Under a fixed steel head plate, a vertical member holds the rail of a linear ball guide. The rail is size 25: 23 mm wide, 112 mm long, its upper end level with the plate's underside, with two M6 threads in its back, 12 mm deep, 26 and 86 mm below the plate. The carriage's body is 46 mm wide and runs 5.5 mm in front of the plane of the rail's back. Lifting the drive unit puts 164 N·m on the guide, fore and aft, and every start and stop reverses a load of up to 427 N at floor level, 290 mm below the plate. Curves add side forces, which must not shift the rail. Any maker's rail of this size has to go in. One per vehicle, 150 a year.

Both loads bend the member about its root: 164 N·m from lifting, 427 × 0.29 = 124 N·m from starts and stops. I use flat bar of S235, 80 mm wide, sawn to the rail's 112 mm and milled, then welded under the plate.

Screws alone would leave the rail's line to their clearance holes. So the rail lies in a channel 23.2 mm wide and 4 mm deep. The 0.2 mm of play lets any rail in; the screws clamp it, and the flanks catch it if a side force overcomes the clamping. The lips stay 1.5 mm clear of the carriage.

Behind the channel 14 mm remain. Counting only that, and taking off a screw hole, lifting gives about 68 MPa. It also suits M6 × 25 screws: 11 mm reach into the rail's 12 mm of thread. The holes are 6.6 mm. Both flanks have a 0.5 mm chamfer to lead the rail in.

The part in CadQuery (millimetres):

```python
"""Guide hanger. Z is the height above the floor, with the head plate's underside at 290; X runs forward, with the rail's back at 120."""

import cadquery as cq

THICK_T = 10  # the head plate
BRIDGE_Z = 300
HEAD_Z = BRIDGE_Z - THICK_T
GUIDE_RAIL = (23, 22, 112)
GUIDE_PITCH = 60
CARRIAGE = (70, 58, 36)
GUIDE_Z = HEAD_Z - GUIDE_RAIL[2] / 2
SEAT_T, SEAT_LIP, SEAT_CHAMFER = 14, 4, 0.5  # the rail lies in a milled channel: its screws clamp it, and the flanks catch an overload
RAIL_PLAY = 0.2
UPRIGHT_X = 70
GUIDE_X = UPRIGHT_X + SEAT_T + CARRIAGE[2]
GUIDE_HANGER = 80  # its weld runs round onto both lips, beside the carriage's path
METRIC = {
    3: (0.5, 3.4, 5.5, 5.7, 1.65, 2.5, 5.5, 2.4),
    4: (0.7, 4.5, 7, 7.6, 2.2, 3, 7, 3.2),
    5: (0.8, 5.5, 8.5, 9.5, 2.75, 4, 8, 4.7),
    6: (1, 6.6, 10, 10.5, 3.3, 5, 10, 5.2),
    8: (1.25, 9, 13, 14, 4.4, 6, 13, 6.8),
    10: (1.5, 11, 16, 17.5, 5.5, 8, 16, 8.4),
    12: (1.75, 13.5, 18, 21, 6.6, 10, 18, 10.8),
}


def clear(d):
    """Radius of the clearance hole for a screw."""
    return METRIC[d][1] / 2


flank = (GUIDE_RAIL[0] + RAIL_PLAY) / 2

# the channel, widening at its mouth by the chamfers of the lips
channel = (
    cq.Workplane("XY", origin=(GUIDE_X, 0, GUIDE_Z))
    .polyline([
        (0, -flank),
        (0, flank),
        (SEAT_CHAMFER - SEAT_LIP, flank),
        (-SEAT_LIP, flank + SEAT_CHAMFER),
        (-SEAT_LIP, -flank - SEAT_CHAMFER),
        (SEAT_CHAMFER - SEAT_LIP, -flank),
    ])
    .close()
    .extrude(GUIDE_RAIL[2] / 2, both=True)
)

screw_holes = (
    cq.Workplane("YZ", origin=(GUIDE_X, 0, GUIDE_Z))
    .pushPoints([(0, -GUIDE_PITCH / 2), (0, GUIDE_PITCH / 2)])
    .circle(clear(6))
    .extrude(SEAT_T)
)

hanger = (
    cq.Workplane("XY", origin=(GUIDE_X - SEAT_LIP, 0, GUIDE_Z))
    .box(SEAT_T + SEAT_LIP, GUIDE_HANGER, GUIDE_RAIL[2], centered=(False, True, True))
    .cut(channel)
    .cut(screw_holes)
)

result = hanger
```
